Please close the pocket that holds a machine's 90 V spindle terminals. The pocket is 24 mm wide, 64 mm high and 12 mm deep, in the inner face of a 20 mm aluminium rail, which is anodised and earthed. Measure everything from its centre.

- M3 threads in the rail: 36 mm above and below the centre.
- A 5.5 mm cable leaves the pocket squarely, 20 mm below the centre, through a bought M12 × 1.5 gland. The gland must hold against a tug on the cable.
- The rail ends 20 mm to one side and 41 mm below. A guide shaft passes 35 mm to the other side.
- A moving beam comes within 30 mm of the rail's face, above the gland. Its bushing collar, round the guide shaft, comes within 8 mm of the face and reaches to 25 mm from the centre.

Live parts must be reachable only with a tool. There are dry chips about. Yearly need: 60.

The plate must cover the pocket and carry the gland. I make it 30 × 80 mm, which overlaps the pocket by 3 mm at the sides and 8 mm at the ends and stays within the rail.

The thickness follows from the gland. In 5 mm of 6061 an M12 × 1.5 thread has just over three turns, so the gland screws straight into the cover. Thin sheet would need a loose nut inside the pocket, among the live terminals.

Two 3.4 mm holes take M3 screws, so the cover comes off only with a key. Its corners are rounded to 4 mm. With screw heads it stands 8 mm off the rail, well clear of the beam, and the bushing collar passes 10 mm beside it.

The outline is laser cut, and a jig places the three holes for drilling and tapping. No bend is needed.

Lying on the rail alone, the cover would have no sure earth: the anodising insulates it, and a loose core could put 90 V on it. So its two screws earth it. The cover stays bare under their heads, and I ask the rail's designer to have the two M3 threads tapped after anodising, so that they are bare too. Until that is done, the cover has no sure earth and must not go over live terminals.

The model, in FreeCAD:

```python
"""Terminal cover. It stays bare, so that its two screws earth it."""

import FreeCAD as App
import Part
from FreeCAD import Vector

DOWN = Vector(0, 0, -1)
SIDES = (-1, 1)
CLEARANCE = {2: 2.4, 3: 3.4, 4: 4.5, 5: 5.5, 6: 6.6, 8: 9}
TERMINAL_Z = -98
TERMINAL_COVER = (30, 80, 5)
TERMINAL_SCREWS = [Vector(0, 36 * s, 0) for s in SIDES]
GLAND_Z = -118


def slab(x, y, z, radius):
    """A block between two x, two y and two z, with its edges along z rounded."""
    block = Part.makeBox(*(max(v) - min(v) for v in (x, y, z)), Vector(min(x), min(y), min(z)))
    return block.makeFillet(radius, [e for e in block.Edges if abs(e.Curve.Direction.z) > 0.99])


def about(width, middle=0):
    return (middle - width / 2, middle + width / 2)


def drilled(points, out, d, depth):
    """Holes into a face that looks along out."""
    return [Part.makeCylinder(d / 2, depth, p, -out) for p in points]


def screw_holes(points, out, d, depth):
    return drilled(points, out, CLEARANCE[d], depth)


width, height, thickness = TERMINAL_COVER
cover = slab(about(width), about(height), (0, thickness), 4)
cover = cover.cut(screw_holes(TERMINAL_SCREWS, DOWN, 3, thickness))
cover = cover.cut(drilled([Vector(0, GLAND_Z - TERMINAL_Z, 0)], DOWN, 12, thickness))  # M12 x 1.5 for the gland

result = cover
Part.show(result)
```
